The part closes the infrared sensor turret of a toy quadcopter and holds it down. Heights are from the turret's rim, positions from its axis, +y toward the tail, mm.

Requirements:
- Cover a rim of 20.8 x 22 with a 1.2 wall, and stay centred on it.
- Two 1.4 x 6 screws come up through the deck and a circuit board at (-4.6, -4.6) and (4.6, 4.6). The board's top is at -4.6, and the screw tips reach -0.4. They must clamp deck, board and turret together.
- An infrared receiver, 5 x 5.8 and 2.2 high, looks up from the top at (0, 0.3). Its lens stands 1 mm above that body, up to +3.6. Its three leads, in a row along x at y = 0 and at 1.27 pitch, go down to the board.
- An upward 3 mm LED stands on the board at (4.5, -4.5), its dome ending at +0.6.
- No light from this LED, or from four more inside, may reach the receiver directly. The four lie at -2.6 and look out along x and y, both ways. Their 3.8 mm flanges begin 3.8 from the axis, and their leads go down to the board at 2.9. The lid must clear them.
- 200,000 a year.

Clamping comes first. Two 3.2 mm posts hang from the lid and meet the board, and each screw goes 4.2 mm into its post. Less its 1.1 mm point, it holds over 3.1 mm. One pair of screws therefore holds lid, turret and board to the deck, and no screw shows from above.

The posts must seat on the board while the lid still presses on the rim. If both landed together, a 0.8 mm board that is 10% too thick would leave the turret 0.08 mm loose, and one 10% too thin would leave the posts 0.08 mm short of the board. The face over the rim is therefore cut back by 0.2 mm and has four pointed pips, 0.4 mm high, two beside each post. The screws crush them until the posts seat, with 0.12 to 0.28 mm left between face and rim. The pips are then crushed by 0.28 to 0.12 mm, so either way 0.12 mm is left for the scatter of the moulded heights. Crushed by 0.28 mm, the four bear on 0.4 mm²; at 90 MPa, twice the yield of ABS, that asks under 20 N of each screw.

The receiver must be blind to the LEDs beside it. It sits in a well with a 1 mm floor, and a sleeve with walls of 0.8 mm or more takes its leads right down to the board. A blade in the mould forms well and sleeve in one stroke.

The four side LEDs set the sleeve's ends and the underside of the well. With end walls of 1 mm the sleeve would pass their 0.45 mm leads by only 0.05 mm, while the board can shift by 0.1 mm on its screws; these two walls are therefore 0.8 mm, which leaves 0.25 mm. A flat underside would lie only 0.1 mm above the flange of the LED that looks toward the tail. A notch 4.8 mm wide raises it by 0.2 mm beyond y = 3.5, behind the receiver, which leaves 0.3 mm and doesn't touch the post beside it.

The upward LED shines through a tube with a 2.2 mm bore that ends 3.3 mm above the rim, higher than the receiver's body but 0.3 mm below the top of its lens. Direct light still misses the lens: over the 2.7 mm from dome to mouth a ray can cross 2.5 mm at most, so it leaves at 47° or more above the level and passes over. A cone under it makes room for the dome.

A lip 0.8 mm deep, 0.2 mm clear of the turret's wall, centres the lid. It is moulded in ABS without slides. The top has a shallow recess with raised ribs.

The part in FreeCAD (millimetres):

```python
"""Turret lid. The turret's rim lies at z = 38.4, and its axis at x = y = 0."""

import FreeCAD as App
import Part
from FreeCAD import Vector
from math import radians, sqrt, tan

WALL, CASE_WALL = 1, 1.2  # the lid's usual wall; the turret's wall, also used for the sleeve's long sides
DRAFT, RIB_DRAFT = 1, 0.6
PLAY = 0.1
SCREW_L = 6
PILOT_D = 1.2
TIP_ROOM = 0.6
LED_D = 3
TURRET_TOP = 38.4
TURRET_HEAD = (20.8, 22, 6.3)
LID_RIM = (16.8, 18.2, 4.4)
LID_RECESS = (14.6, 16.1, 3.4)
HEAD_CUT, RIM_CUT, RECESS_CUT = 3.5, 2.5, 2  # the two rear corners are cut straight
LID_LAND, LID_FLOOR, LID_TOP, LID_LIP = 0.4, 39.4, 40.2, 0.8
MOUTH_BEVEL = 0.3  # the tube narrows behind its mouth
TUBE_AT, TUBE_D, TUBE_BORE, TUBE_TOP = (4.5, -4.5), 4, 2.2, 41.7
RIB_W, RIB_H, RIB_PITCH, RIB_L, RIB_REAR, RIB_FRONT = 0.6, 0.3, 1.7, 2.8, 5.4, -5.2
BARB_X, BARB_L, BARB_Y = 5, 2.2, (1.5, -1.4, -4.3)
TURRET_SCREWS, TURRET_POST_D = ((-4.6, -4.6), (4.6, 4.6)), 3.2
RIM_GAP, PIP_D, PIP_H = 0.2, 0.5, 0.4  # the face stands off the rim, on pips that the screws crush
PIPS = ((-9.8, -4), (-4, -10.4), (4, 10.4), (9.8, 4))  # two beside each post
TURRET_BOARD_Z = 33
RECEIVER_W = 5
RECEIVER_L = 5.8
RECEIVER_Y = 0.3
RECEIVER_Z = 38.8
SHADE_SLOT = (3.2, 1)
SLEEVE_END = 0.8  # the sleeve's end walls, thin to clear the side LEDs' leads
FLANGE_NOTCH = (-2.4, 2.4, 3.5, 5)  # x and y of the notch over the rear LED's flange
BOARD_T = 0.8

UP = Vector(0, 0, 1)


def lean(height, angle=DRAFT):
    return abs(height) * tan(radians(angle))


def boss(at, d, z0, z1, angle=DRAFT):
    """A round boss or core pin, d across at z0."""
    direction = Vector(0, 0, 1 if z1 > z0 else -1)
    return Part.makeCone(d / 2, d / 2 - lean(z1 - z0, angle), abs(z1 - z0), Vector(*at, z0), direction)


def pilot(at, z0, z1):
    """The cored hole that a screw cuts its thread in."""
    return boss(at, PILOT_D, z0, z1, RIB_DRAFT)


def rib(x0, x1, y0, y1, z0, z1, angle=RIB_DRAFT):
    """A rib or steel blade that has these sides at its tip z1 and thickens toward z0."""
    sections = []
    for z, grow in ((z0, lean(z1 - z0, angle)), (z1, 0)):
        corners = [Vector(x0 - grow, y0 - grow, z), Vector(x1 + grow, y0 - grow, z),
                   Vector(x1 + grow, y1 + grow, z), Vector(x0 - grow, y1 + grow, z)]
        sections.append(Part.makePolygon(corners + corners[:1]))
    return Part.makeLoft(sections, True, True)


def rounded(size, z, inset=0.0, at=(0, 0)):
    """The outline of a rectangle with round corners, at height z."""
    r = size[2] - inset
    x, y = size[0] / 2 - inset - r, size[1] / 2 - inset - r
    arcs = [Part.makeCircle(r, Vector(at[0] + sx * x, at[1] + sy * y, z), UP, start, start + 90)
            for sx, sy, start in ((1, 1, 0), (-1, 1, 90), (-1, -1, 180), (1, -1, 270))]
    edges = []
    for arc, following in zip(arcs, arcs[1:] + arcs[:1]):
        edges += [arc, Part.makeLine(arc.Vertexes[-1].Point, following.Vertexes[0].Point)]
    return Part.Wire(edges)


def ring(z, height, outer, inner):
    """A ring along the turret's head, between these two insets."""
    outside, inside = [Part.Face(rounded(TURRET_HEAD, z, inset)).extrude(Vector(0, 0, height))
                       for inset in (outer, inner)]
    return outside.cut(inside)


def faceted(size, cut, z, inset=0.0):
    """A section of the turret's head: round corners in front, cut ones behind."""
    x, y, r = size[0] / 2 - inset, size[1] / 2 - inset, size[2] - inset
    cut -= (2 - sqrt(2)) * inset
    front = Part.makeLine(Vector(r - x, -y, z), Vector(x - r, -y, z))
    right = Part.makeCircle(r, Vector(x - r, r - y, z), UP, 270, 360)
    rear = Part.makePolygon([Vector(x, r - y, z), Vector(x, y - cut, z), Vector(x - cut, y, z),
                             Vector(cut - x, y, z), Vector(-x, y - cut, z), Vector(-x, r - y, z)])
    left = Part.makeCircle(r, Vector(r - x, r - y, z), UP, 180, 270)
    return Part.Wire([front, right] + rear.Edges + [left])


def slot(x, y, length, angle):
    """A low rib with round ends on the lid's floor."""
    r = RIB_W / 2
    half = length / 2 - r
    outline = Part.Wire([
        Part.makeLine(Vector(-half, -r, 0), Vector(half, -r, 0)),
        Part.makeCircle(r, Vector(half, 0, 0), UP, -90, 90),
        Part.makeLine(Vector(half, r, 0), Vector(-half, r, 0)),
        Part.makeCircle(r, Vector(-half, 0, 0), UP, 90, 270),
    ])
    solid = Part.Face(outline).extrude(Vector(0, 0, RIB_H))
    solid.Placement = App.Placement(Vector(x, y, LID_FLOOR), App.Rotation(UP, angle))
    return solid


def receiver_well():
    """The receiver's seat in the lid, and the slot for its leads."""
    (x, y), half_w, half_l = (size / 2 for size in SHADE_SLOT), RECEIVER_W / 2 + PLAY, RECEIVER_L / 2 + PLAY
    return [rib(-half_w, half_w, RECEIVER_Y - half_l, RECEIVER_Y + half_l, LID_TOP, RECEIVER_Z),
            rib(-x, x, -y, y, LID_TOP, TURRET_BOARD_Z + BOARD_T)]


board_top = TURRET_BOARD_Z + BOARD_T
lid = Part.makeLoft([faceted(TURRET_HEAD, HEAD_CUT, TURRET_TOP),
                     faceted(TURRET_HEAD, HEAD_CUT, TURRET_TOP + LID_LAND),
                     faceted(LID_RIM, RIM_CUT, LID_TOP)], True, True)
lid = lid.cut(Part.makeLoft([faceted(LID_RECESS, RECESS_CUT, LID_TOP),
                             faceted(LID_RECESS, RECESS_CUT, LID_FLOOR, lean(LID_TOP - LID_FLOOR, 10))], True, True))

ribs = [slot((i - 2.5) * RIB_PITCH, RIB_REAR, RIB_L, 90) for i in range(6)]
ribs += [slot((i - 1.5) * RIB_PITCH, RIB_FRONT, RIB_L, 90) for i in range(3)]
for side, barbs in ((-1, BARB_Y), (1, BARB_Y[:2])):  # a spine with slanted barbs on each side
    ribs += [slot(side * BARB_X, y, BARB_L, side * 40) for y in barbs]
    ribs.append(slot(side * (BARB_X - 0.75), (barbs[0] + barbs[-1]) / 2 - 1.7, barbs[0] - barbs[-1] + 2.4, 90))
lid = lid.multiFuse(ribs).removeSplitter()
lid = lid.fuse(boss(TUBE_AT, TUBE_D, LID_FLOOR, TUBE_TOP))

# locating lip
lid = lid.fuse(ring(TURRET_TOP - LID_LIP, LID_LIP, CASE_WALL + 2 * PLAY, CASE_WALL + WALL + 2 * PLAY)).removeSplitter()
# outside the lip the face is cut back, so that the posts seat first
lid = lid.cut(ring(TURRET_TOP, RIM_GAP, -WALL, CASE_WALL + 2 * PLAY))
pips = [boss(at, PIP_D, TURRET_TOP + RIM_GAP, TURRET_TOP + RIM_GAP - PIP_H, 30) for at in PIPS]  # drawn uncrushed
posts = [boss(at, TURRET_POST_D, TURRET_TOP, board_top) for at in TURRET_SCREWS]
lid = lid.multiFuse(pips + posts).removeSplitter()
for at in TURRET_SCREWS:
    lid = lid.cut(pilot(at, board_top, TURRET_BOARD_Z - WALL + SCREW_L + TIP_ROOM))

# the well's floor, and its sleeve down to the board, shut the receiver off from the emitters' chamber
grow, x, y = 2 * (PLAY + WALL), SHADE_SLOT[0] / 2 + SLEEVE_END, SHADE_SLOT[1] / 2 + CASE_WALL
well_size, well_bottom = (RECEIVER_W + grow, RECEIVER_L + grow, WALL), RECEIVER_Z - WALL
lid = lid.fuse(Part.makeLoft([rounded(well_size, TURRET_TOP, at=(0, RECEIVER_Y)),
                              rounded(well_size, well_bottom, lean(TURRET_TOP - well_bottom), (0, RECEIVER_Y))],
                             True, True)).removeSplitter()
lid = lid.cut(rib(*FLANGE_NOTCH, well_bottom, well_bottom + 2 * PLAY))
lid = lid.fuse(rib(-x, x, -y, y, TURRET_TOP, board_top)).removeSplitter()
for tool in receiver_well():
    lid = lid.cut(tool)
lid = lid.cut(boss(TUBE_AT, TUBE_BORE, TUBE_TOP, TURRET_TOP))
lid = lid.cut(boss(TUBE_AT, TUBE_BORE + 2 * MOUTH_BEVEL, TUBE_TOP, TUBE_TOP - 2.5 * MOUTH_BEVEL, 30))
lid = lid.cut(boss(TUBE_AT, LED_D, TURRET_TOP, LID_FLOOR - 0.3, 38))  # room for the emitter's dome

result = lid.removeSplitter()
Part.show(result)
```
